The warm, dark chamber of an absorbance reader has an opening in its side wall for the drawer's motor. The motor's bracket stands inside and covers the opening. This part closes the gap between bracket and wall against room light and draughts.

Measured from the opening's upper front corner:

- The opening runs back to the chamber's end and 62 mm down to the floor; other pieces seal those two sides.
- The bracket reaches 10.5 mm ahead, 10 mm above and 59.5 mm behind.
- The gap between the flat faces is 1 mm.
- At the floor, bracket and wall bend away from each other, each with an outer radius of 4 mm, so the gap widens to 9 mm there.
- Nuts on the bracket stand out through the opening, from 5 mm behind and 3.5 mm below the corner.
- To tension the belt, the bracket is shifted up to 2 mm back, and this part goes with it.
- The wall is lowered into place last.
- The chamber is at up to 40 °C.
- 1,000 a year.

Only the front and the top of the opening need sealing, so the part is an L and not a frame. Black foam blocks light and takes up unevenness in two bent sheets. Flat foam is cut with a steel-rule die, in one stroke and without a joint at the corner, where light could pass.

The foam is 1.5 mm thick for a gap of 1 mm, so it is squeezed by a third. It stands only 0.5 mm into the way of the wall as that comes down.

The legs use the whole overlap of bracket and wall: 10.5 mm wide at the front and 10 mm at the top. When the bracket is moved back by 2 mm, 8.5 mm of the front leg still lies against the wall. Both legs are far wider than the 3 mm that a steel-rule die asks for. They also stay clear of the nuts. The corners are rounded to 2 mm.

The front leg ends 3 mm above the floor, where the gap is still only 1.3 mm. If it ran down to the floor, about 5 mm² would stay open to light and draughts, because in the lowest 2.6 mm the gap between the two bends is wider than the foam is thick. A strip of soft black foam, 8 mm wide, 4 mm high and 10 mm long, closes the gap below the leg. It is a piece of its own and is glued to the floor before the bracket is put in, midway under the gap and from 0.5 to 10.5 mm ahead of the opening. The two bends squeeze the strip to about a third, and its middle presses against the leg's foot. When the bracket is moved back by 2 mm, the leg still stands over 8 mm of the strip.

The model, in FreeCAD, shows the L without the strip:

```python
"""Motor seal, lying flat: x runs to the chamber's rear, y up and z from bracket to wall.

The opening's upper front corner is at x = 346.5, y = 84.
"""

import FreeCAD as App
import Part
from FreeCAD import Vector

DEPTH = 414
SHEET = 2
THIN = 1.5
FOOT_H = 20
FLOOR = FOOT_H + SHEET
BRACKET_Y = (336, 406)
BRACKET_TOP = 94
LEG_FOOT = FLOOR + 3  # below this the bends part, and a strip of soft foam on the floor closes the gap
MOTOR_WAY = (346.5, DEPTH), (0, 84)  # the opening in the chamber's side wall
LINING_R = 2


def plate(u, v, thickness):
    """A flat box that spans u along x and v along y."""
    return Part.makeBox(u[1] - u[0], v[1] - v[0], thickness, Vector(u[0], v[0], 0))


x = BRACKET_Y
y = (LEG_FOOT, BRACKET_TOP)
thickness = THIN

piece = plate(x, y, thickness).cut(plate(*MOTOR_WAY, thickness))
corners = [e for e in piece.Edges if e.BoundBox.ZLength > thickness / 2]
piece = piece.makeFillet(LINING_R, corners)

result = piece
Part.show(result)
```
